A pair of angular contact bearings, 12 × 28 × 8 mm each, takes the whole thrust of a satellite's ball screw: 2,000 N either way at launch. Design the housing that holds their outer rings in an aluminium frame.

Datum: the frame's face, with z along the screw into the frame. The frame has a 36 mm bore, 21 mm deep, and four M4 threads on a 22.5 mm radius at 0, 90, 180 and 270 degrees. The bearings lie from z −3 to 13. Their outer rings may be touched only outside 23 mm diameter. A 16 mm spacer turns inside the housing beyond z 13. A cap with a 28 mm spigot, 2.5 mm long, presses on the rings from the open side, and its screws pass through your piece. The motor's housing has a 54 mm bore and must be centred on yours, within z −5 to 0.

Rings are of stainless steel. Temperature moves by 50 K. Quantity: eight a year.

Over 50 K an aluminium housing would open by about 0.018 mm round the 28 mm steel rings; 303 stainless steel opens by about 0.010. It also turns well, so the cartridge is turned from 303 bar.

The pilot is 35.96 mm in diameter and 21 mm long, the full depth of the frame's bore. The flange is 5 mm thick and 53.96 mm across, and its rim centres the motor's housing. Thus one turned piece lines up screw and motor.

The 28 mm bore is 18 mm deep: 16 for the bearings and 2 for the cap's spigot. As the spigot is 2.5 long, the cap stops 0.5 mm short of the flange and clamps the rings for certain. Behind them a lip of 23 mm bore touches only the outer ring and clears the spacer by 3.5 mm all round.

Thrust one way goes into the lip. The other way it goes through the cap into four M4 screws, 500 N each.

The part in build123d (millimetres):

```python
"""Bearing cartridge."""

from functools import cache
from math import cos, radians, sin, tan
from build123d import *

UP = (0, 0, 1)


def polar(radius, angle):
    return radius * cos(radians(angle)), radius * sin(radians(angle))


CLEAR = {2.5: 2.9, 3: 3.4, 4: 4.5, 5: 5.5, 6: 6.6}
DRILL_POINT = 140
LEAD_IN = 0.5
SLIP = 0.04  # taken off every pilot
INNER_WEB_T = 9
BOSS_H = 12
FIXED_D = 28
BEARING_W = 8
CARTRIDGE_D, CARTRIDGE_FLANGE_D, CARTRIDGE_FLANGE_T, LIP_D = 36, 54, 5, 23
CAP_SPIGOT = 2.5
CAP_GAP = 0.5  # the cap bears on the outer rings, whatever their width, and not on the flange
CAP_SCREWS = [polar(22.5, a) for a in range(0, 360, 90)]
CARTRIDGE_L = INNER_WEB_T + BOSS_H
BEARING_SEAT = CAP_SPIGOT - CAP_GAP + 2 * BEARING_W - CARTRIDGE_FLANGE_T


def facing(point, way):
    """The place of something whose +z looks along way."""
    return Plane(point, z_dir=way).location


def section(points):
    """Half the section of a round piece, as (radius, z), to be revolved about z."""
    with BuildSketch(Plane.XZ) as half:
        Polygon(*points, align=None)
    return half.sketch


@cache
def hole(d, depth, sink=0, point=False, core=None):
    """A hole from z = 0 down. sink: diameter of a 90 degree countersink; core: (diameter, depth) of the tap drill below a thread."""
    mouth = [(0, 0), (sink / 2, 0), (d / 2, (d - sink) / 2)] if sink else [(0, 0), (d / 2, 0)]
    last, deep = core or (d, depth)
    floor = [(d / 2, -depth)] + ([(last / 2, -depth), (last / 2, -deep)] if core else [])
    with BuildPart() as tool:
        revolve(section(mouth + floor + [(0, -deep - point * last / 2 / tan(radians(DRILL_POINT / 2)))]), Axis.Z)
    return tool.part


def cut(tool, points, way=UP):
    """Sinks the tool at each point into the face that looks along way."""
    with Locations(*[facing(p, way) for p in points]):
        add(tool, mode=Mode.SUBTRACT)


def at_z(z, points, shift=0):
    return [(x + shift, y, z) for x, y in points]


def wall(d, z0, z1, inside=False, first=LEAD_IN, last=LEAD_IN):
    """One diameter of a turned outline, from z0 up to z1, with a chamfer at either end."""
    r, way = d / 2, 1 if inside else -1
    start = [(r + way * first, z0), (r, z0 + first)] if first else [(r, z0)]
    end = [(r, z1 - last), (r + way * last, z1)] if last else [(r, z1)]
    return start + end


def turned(outside, inside):
    return section(outside + inside[::-1])


CARTRIDGE = (wall(CARTRIDGE_FLANGE_D - SLIP, -CARTRIDGE_FLANGE_T, 0) + wall(CARTRIDGE_D - SLIP, 0, CARTRIDGE_L, first=0),
             wall(FIXED_D, -CARTRIDGE_FLANGE_T, BEARING_SEAT, True, last=0) + wall(LIP_D, BEARING_SEAT, CARTRIDGE_L, True))

with BuildPart() as cartridge:
    revolve(turned(*CARTRIDGE), Axis.Z)
    cut(hole(CLEAR[4], CARTRIDGE_FLANGE_T), at_z(0, CAP_SCREWS))

result = cartridge.part
```
